- One sheet of the stator core in a small three-phase motor. Eleven make a stack.
- Datum: the motor's axis.
- Inside: the stack is bonded on a 10 mm tube, on a step 11.4 mm across, with 4.2 mm of tube above the step.
- Outside: fourteen magnets turn round it; their inner faces lie on a 22.54 mm circle. The gap should be as small as safe running allows.
- Winding: twelve coils, each of 14 turns of 0.45 mm wire, over 0.15 mm of insulation.
- Speed: up to 25,500 rpm, so the field changes at about 3,000 Hz.
- Air-cooled.
- Needed: 26,400 sheets a year.

At 3,000 Hz eddy currents would heat a solid core, so it is split into 0.35 mm sheets of M270-35A. Eleven make 3.85 mm, which fits the tube. At 26,400 a year a progressive die pays.

The outside diameter is 22 mm, which leaves about 0.27 mm to the magnets. The bore is 10.05 mm, so a thin film of adhesive fits round the tube.

Twelve teeth, 1.6 mm wide, carry one coil each. The yoke behind them is at least 1.17 mm thick; a tooth's flux splits two ways there, so it has 2.3 mm in all and the teeth are the narrow place. The teeth widen into shoes at the rim, which gather the magnets' flux and keep the coils in. The 1.4 mm slot mouths let the 0.45 mm wire through.

The part in CadQuery (millimetres):

```python
"""Lamination."""

import math
import cadquery as cq

STATOR_D = 22
SHEET_T = 0.35
STATOR_BORE, YOKE_R, SHOE_R, TOOTH_W, SLOT_MOUTH, TEETH = 10.05, 6.2, 10.2, 1.6, 1.4, 12


def stator_slot():
    """The slot that lies along +x, between two teeth; its mouth runs past the rim."""
    half = math.pi / TEETH
    flank = lambda x: x * math.tan(half) - TOOTH_W / 2 / math.cos(half)
    shoe = SHOE_R * math.cos(half) + TOOTH_W / 2 * math.sin(half)
    side = [(YOKE_R, flank(YOKE_R)), (shoe, flank(shoe)), (SHOE_R + 0.2, SLOT_MOUTH / 2), (STATOR_D / 2 + 0.5, SLOT_MOUTH / 2)]
    return [(x, -y) for x, y in side] + side[::-1]


slot = cq.Workplane("XY").polyline(stator_slot()).close().extrude(SHEET_T).val()

lamination = (
    cq.Workplane("XY")
    .circle(STATOR_D / 2)
    .circle(STATOR_BORE / 2)
    .extrude(SHEET_T)
    .polarArray(0, 180 / TEETH, 360, TEETH)
    .eachpoint(lambda loc: slot.moved(loc), combine="cut")
)

result = lamination
```
